- The last wheel of a servo's gear train: it turns the output shaft and sees the highest tooth load.
- Datum: the lower end of the shaft's hexagon, z up. The hexagon is 3.4 mm across flats, corners R0.2. The wheel slides on from below.
- A stop arm on the same hexagon rests on the wheel's upper face at z 2.8.
- Driving pinion: 8 teeth, module 0.3, 25°, shift +0.5, axis 6.0 mm away, full teeth from z -0.15 to 2.8.
- Another wheel turns just below, with its top at z -0.15. The nearest wall is 5.25 mm from the axis.
- Torque 0.64 N m in short peaks, 0.2 N m continuous, both ways. Greased.
- 2,000 pieces a year.

Eight teeth on 6.0 mm centres call for 2 x 6 / 0.3 - 8 = 32 teeth here, at 25° and with a shift of -0.5. The tip is 9.93 mm across and clears the nearest wall by 0.28 mm.

At a pitch radius of 4.8 mm the peak is 133 N. I use the full height up to the stop arm, 2.8 mm, so the nominal tooth load is 133 / (2.8 x 0.3) = 158 MPa before the tooth-form factor. The flanks are the harder limit, so the steel is 16MnCr5, hobbed, case-hardened and ground flat.

The hexagonal bore is broached 0.02 mm over the shaft, with the same R0.2 corners so that no sharp notch is left in hard steel. Its flats carry the torque, and retaining compound fills the play. A 0.15 mm lead-in at the upper end meets the hexagon first.

CAD program (build123d, mm):

```python
"""Output wheel."""

import math
from build123d import *

LEAD_IN = 0.15  # on both parts of a fit, 0.3 together
MESH_4 = (8, 32, 0.5, 25)
MODULE = 0.3
WHEEL_ADDENDUM = 1.05
BACKLASH = 0.006  # off each gear's teeth


def wheel_tip(mesh):
    return MODULE * (mesh[1] + 2 * (WHEEL_ADDENDUM - mesh[2]))


OUTPUT_WHEEL_B = 2.8
BOND_GAP = 0.02  # across the hexagon; a press fit would crack this small hard gear
HEX_AF, HEX_CORNER_R = 3.4, 0.2  # carries the output wheel and the stop arm
UP = (0, 0, 1)


def hexagon(across):
    with BuildSketch() as section:
        RegularPolygon(across / 2, 6, major_radius=False)
        fillet(section.vertices(), HEX_CORNER_R)
    return section.sketch


def tooth_outline(teeth, shift, angle, tip_d, thicker=0.0):
    """Involute teeth, the first one on +x."""
    alpha, pitch = math.radians(angle), MODULE * teeth / 2
    base, root, tip = pitch * math.cos(alpha), pitch + MODULE * (shift - 1.25), tip_d / 2
    involute = lambda a: math.tan(a) - a
    thick = MODULE * (math.pi / 2 + 2 * shift * math.tan(alpha)) - BACKLASH + thicker
    half = lambda r: thick / (2 * pitch) + involute(alpha) - involute(math.acos(min(base / r, 1)))
    at = lambda r, a: (r * math.cos(a), r * math.sin(a))
    foot = base if base > root + 0.1 * MODULE else root
    radii = [foot + (tip - foot) * (k / 4) ** 1.5 for k in range(5)]
    step = 2 * math.pi / teeth
    with BuildLine() as tooth:
        for side in (-1, 1):
            Spline([at(r, side * half(r)) for r in radii])
            if foot > root:
                Line(at(root, side * half(foot)), at(foot, side * half(foot)))
        ThreePointArc(at(tip, -half(tip)), at(tip, 0), at(tip, half(tip)))
        ThreePointArc(at(root, half(foot)), at(root, step / 2), at(root, step - half(foot)))
    return Face(Wire([edge.rotate(Axis.Z, 360 * k / teeth) for k in range(teeth) for edge in tooth.edges()]))


with BuildPart() as wheel:
    extrude(tooth_outline(MESH_4[1], -MESH_4[2], MESH_4[3], wheel_tip(MESH_4)), OUTPUT_WHEEL_B, UP)
    with Locations((0, 0, OUTPUT_WHEEL_B)):
        CounterSinkHole(HEX_AF / 2, HEX_AF / 2 + LEAD_IN, counter_sink_angle=90)
    extrude(hexagon(HEX_AF + BOND_GAP), OUTPUT_WHEEL_B, mode=Mode.SUBTRACT)

result = wheel.part
```
